- This is the finger knob for fine focus on a microscope; one sits at the outer end of each coarse knob. A turn moves the stage 0.29 mm, so it is turned many times with light fingers.
- Datum: the coarse knob's outer end face; outward is plus.
- The coarse knob has a recess of 42.6 mm diameter, its floor at -3.6 mm, with a 14 mm hole in the middle. Three screw heads, 5 mm wide and 2 mm high, stand on that floor at 16.5 mm radius and should be hidden. Behind the 14 mm hole, at -5.6 mm, lies a brass plate that turns with the coarse knob; a wave washer, 0.5 mm high as fitted, stands between it and the bush.
- A knurled brass bush, 8.58 mm in diameter, carries the knob on its shaft from -5.1 to +12.5 mm. Its M3 x 6 set screw lies at +7.5 mm, reaches out to 7.35 mm radius and must stay accessible to a key.
- Torque: about 10 N mm.
- Wiped with 70% ethanol; 5 to 40 °C.
- 8,000 a year.

A light knob that is spun by fingertips and also covers three screw heads suits one ABS moulding.

- **Grip.** It tapers from 23 to 20.5 mm over 19 mm, with 40 shallow flutes. At about 11 mm radius, 10 N mm needs only 1 N from the fingers.
- **Disc.** It is 40.5 mm across, which covers the screw heads out to 19 mm radius and leaves about 1 mm to the recess wall. Its back stands 0.4 mm above the heads, so the two knobs turn freely against each other.
- **Even walls.** Grip, disc and end are 2.2 to 2.3 mm thick. A solid grip would sink as it cooled.
- **Hub.** It is about 12 mm across and reaches into the 14 mm hole. Its moulded bore tapers for release, so it is drilled to 8.5 mm afterwards; the bush then grips along its whole length.
- **Key hole.** A 3.3 mm cross hole admits the set screw, which also passes through the hub wall and keeps the bush from turning in the plastic.

The model, in CadQuery:

```python
"""Fine knob. z = 0 is the coarse knob's inner end; its outer end face, the datum, is at z = KNOB_H. +z is outward."""

from math import radians, tan
import cadquery as cq

WAVE = 0.5


def slope(angle):
    return tan(radians(angle))


def flutes(start, end, count, width, depth):
    """Round flutes along a tapered knob, between two (diameter, z); they open toward the end."""
    r = (width**2 / 4 + depth**2) / (2 * depth)
    a, b = (cq.Vector(d / 2 + r - depth, 0, z) for d, z in (start, end))
    flute = cq.Solid.makeCone(r, r + 0.2, (b - a).Length + 1, a, b - a)
    return cq.Compound.makeCompound(
        [flute.rotate((0, 0, 0), (0, 0, 1), 360 * (k + 0.5) / count) for k in range(count)]
    )


KNOB_H = 25.5
PLATE_Z = 18
PLATE_T = 1.9
FINE_HUB = PLATE_Z + PLATE_T + WAVE
FINE_END = 38
FINE_SET = 33
FINE_BUSH_D = 8.5

FINE_DISC, FINE_GRIP, FINE_TOP = (40.5, KNOB_H - 1.2, KNOB_H + 1), (23, 20.5), 45.5

d, back, face = FINE_DISC
ceiling = FINE_TOP - 2.2
draft = (ceiling - FINE_HUB) * slope(0.5)
boss_r = (FINE_BUSH_D + 4) / 2
bore_r = (FINE_BUSH_D - 0.3) / 2

# disc, hollow grip and the drafted hub with its bore
knob = (
    cq.Workplane("XZ")
    .polyline([
        (d / 2, back),
        (d / 2 - 0.1, face),
        (FINE_GRIP[0] / 2, face),
        (FINE_GRIP[1] / 2, FINE_TOP),
        (0, FINE_TOP),
        (0, ceiling),
        (bore_r - draft, ceiling),
        (bore_r, FINE_HUB),
        (boss_r - draft, FINE_HUB),
        (boss_r, ceiling),
        ((FINE_GRIP[1] - 4.2) / 2, ceiling),
        ((FINE_GRIP[0] - 4.4) / 2, back),
    ])
    .close()
    .revolve(360, (0, 0, 0), (0, 1, 0))
)
knob = knob.edges("%CIRCLE").edges(cq.selectors.RadiusNthSelector(-2)).fillet(0.6)
knob = knob.edges(">Z").fillet(0.8)
knob = knob.cut(flutes((FINE_GRIP[0], face + 0.5), (FINE_GRIP[1], FINE_TOP), 40, 0.8, 0.2))

# the holes for the bush and for the key
bush_seat = (
    cq.Workplane("XZ")
    .polyline([
        (0, FINE_HUB - 0.5),
        (FINE_BUSH_D / 2, FINE_HUB - 0.5),
        (FINE_BUSH_D / 2, FINE_END),
        (0, FINE_END + 0.3 * FINE_BUSH_D),
    ])
    .close()
    .revolve(360, (0, 0, 0), (0, 1, 0))
)
key_hole = (
    cq.Workplane("YZ", origin=(FINE_GRIP[0] / 2 + 0.5, 0, FINE_SET))
    .circle(3.3 / 2)
    .extrude(-((FINE_GRIP[0] - FINE_BUSH_D) / 2 + 1.5))
)

result = knob.cut(bush_seat).cut(key_hole)
```
